The shaft of a 400 W servo motor carries the rotor and is itself the output, at up to 5000 rpm and 3.8 N m, with 245 N radially 15 mm in front of the mounting face and 98 N axially. From that face, rearward positive, it needs a plain 14 h6 end from -30 to -3 mm with an M4 thread, bearings of 15 mm bore from 3.5 to 14.5 mm and 12 mm bore from 71.5 to 79.5 mm, and a pressed-on rotor core of 16 mm bore and 24 mm outside from 19 to 55.75 mm with a 1.5 mm ring at each end. Behind the rear bearing, an encoder hub of 8 mm bore, with its floor at 85 mm, is drawn against the inner ring by a central M3 screw. The front passage is 18 mm wide, and 20,000 shafts are made each year.

Every fit lies on one axis, so I turn the shaft from C45 bar and grind it between centres. Square-edged holes would give the centres no seat, so each threaded hole opens in a 60° countersink, 6.7 mm wide at the M4 thread and 5.3 mm wide at the M3. They are 2.3 and 2.0 mm deep, and leave 9.7 and 6.0 mm of thread.

- The front part steps from 13.995 mm to a 15.008 mm journal. The step is 1.5 mm in front of the mounting face.
- A 19 mm collar from 14.5 to 17.5 mm stops the front bearing on one side and the rotor's front ring on the other.
- The core seat is 16.03 mm. Its 0.03 mm of interference gives about 110 MPa, which holds far more than 3.8 N m, so there is no key.
- A 15 mm neck lets the core slide on freely and forms the rear bearing's shoulder.
- The 7.98 mm stub ends at 84.5 mm, 0.5 mm short of the hub's floor, so the screw clamps the hub on the inner ring.

Grinding reliefs 0.25 mm deep clear the bearing corners. Bending is highest at the front one: 5500 N mm on 14.5 mm gives 18 MPa, low for C45.

CAD program (CadQuery, mm):

```python
"""Shaft."""

import math
import cadquery as cq

OUTPUT_D, OUTPUT_L = 13.995, 30
LEAD_IN = 0.4
FRONT_BEARING, REAR_BEARING = (15, 35, 11), (12, 28, 8)
WAVE_H = 1.7
FLANGE_T = 6.5
FRONT_WALL = 1.8
FRONT_BEARING_AT = FRONT_WALL + WAVE_H
FRONT_BOSS_AT = FRONT_BEARING_AT + FRONT_BEARING[2]
SPIGOT_L = 2.5
HOUSING_L = 67.5
SHIELD_AT = FLANGE_T + HOUSING_L
REAR_BEARING_AT = SHIELD_AT - SPIGOT_L
REAR_BEARING_END = REAR_BEARING_AT + REAR_BEARING[2]
SHEET = 0.35
SHEETS = 105
STACK_AT, STACK_L = 19, round(SHEET * SHEETS, 2)
STACK_END = STACK_AT + STACK_L
CORE_SEAT_D = 16.03
RING_T = 1.5
SEAT_OVER = 0.008  # k5 on both journals
SEAL_LAND = 1.5  # the front journal runs on through the flange; no shaft seal is fitted, and IP54 leaves this passage out
COLLAR_D, NECK_D, STUB_D = 19, 15, 7.98
RELIEF_W, RELIEF_DEPTH = 1.2, 0.25  # grinding reliefs
END_THREAD_D, END_THREAD_L, HUB_THREAD_L = 4, 12, 8
END_CENTRE_D, HUB_CENTRE_D = 6.7, 5.3  # mouths of the 60 degree countersinks that seat the grinding centres
HUB_AT = REAR_BEARING_END
HUB_BORE_L = 5.5
SHAFT_END_AT = HUB_AT + HUB_BORE_L - 0.5  # short of the hub's floor, so the hub clamps the inner ring


def slope(angle):
    return math.tan(math.radians(angle))


def turned(points):
    """A round piece, from (radius, z) corners, revolved about Z."""
    return cq.Workplane("XZ").polyline(points).close().revolve(360, (0, 0, 0), (0, 1, 0))


SHAFT_STEPS = [  # diameter, from, to
    (OUTPUT_D, -OUTPUT_L, -SEAL_LAND),
    (FRONT_BEARING[0] + SEAT_OVER, -SEAL_LAND, FRONT_BOSS_AT),
    (COLLAR_D, FRONT_BOSS_AT, STACK_AT - RING_T),
    (CORE_SEAT_D, STACK_AT - RING_T, STACK_END + RING_T + 1),
    (NECK_D, STACK_END + RING_T + 1, REAR_BEARING_AT),
    (REAR_BEARING[0] + SEAT_OVER, REAR_BEARING_AT, REAR_BEARING_END - 0.2),
    (STUB_D, REAR_BEARING_END - 0.2, SHAFT_END_AT),
]
SHAFT_RELIEFS = [  # diameter of the seat, from
    (SHAFT_STEPS[1][0], FRONT_BOSS_AT - RELIEF_W),
    (SHAFT_STEPS[5][0], REAR_BEARING_AT),
]

points = []
for d, start, end in SHAFT_STEPS:
    r = d / 2
    points += [(r - LEAD_IN, start), (r, start + LEAD_IN)] if start < 0 else [(r, start)]
    if d == CORE_SEAT_D:
        points += [(r, end - r + NECK_D / 2)]
    else:
        points += [(r, end - LEAD_IN), (r - LEAD_IN, end)] if end > REAR_BEARING_AT else [(r, end)]

shaft = turned([(0, -OUTPUT_L), *points, (0, SHAFT_END_AT)])

for d, start in SHAFT_RELIEFS:
    relief = (
        cq.Workplane("XY", origin=(0, 0, start))
        .circle(d / 2 + 0.1)
        .circle(d / 2 - RELIEF_DEPTH)
        .extrude(RELIEF_W)
    )
    shaft = shaft.cut(relief)

for z, way, d, pitch, length, mouth in (
    (-OUTPUT_L, 1, END_THREAD_D, 0.7, END_THREAD_L, END_CENTRE_D),
    (SHAFT_END_AT, -1, 3, 0.5, HUB_THREAD_L, HUB_CENTRE_D),
):
    core = (d - pitch) / 2
    shaft = shaft.cut(
        turned([
            (0, z),
            (mouth / 2, z),
            (d / 2, z + way * (mouth - d) / 2 / slope(30)),
            (d / 2, z + way * length),
            (core, z + way * length),
            (core, z + way * (length + 2)),
            (0, z + way * (length + 2 + core * slope(31))),
        ])
    )

result = shaft
```
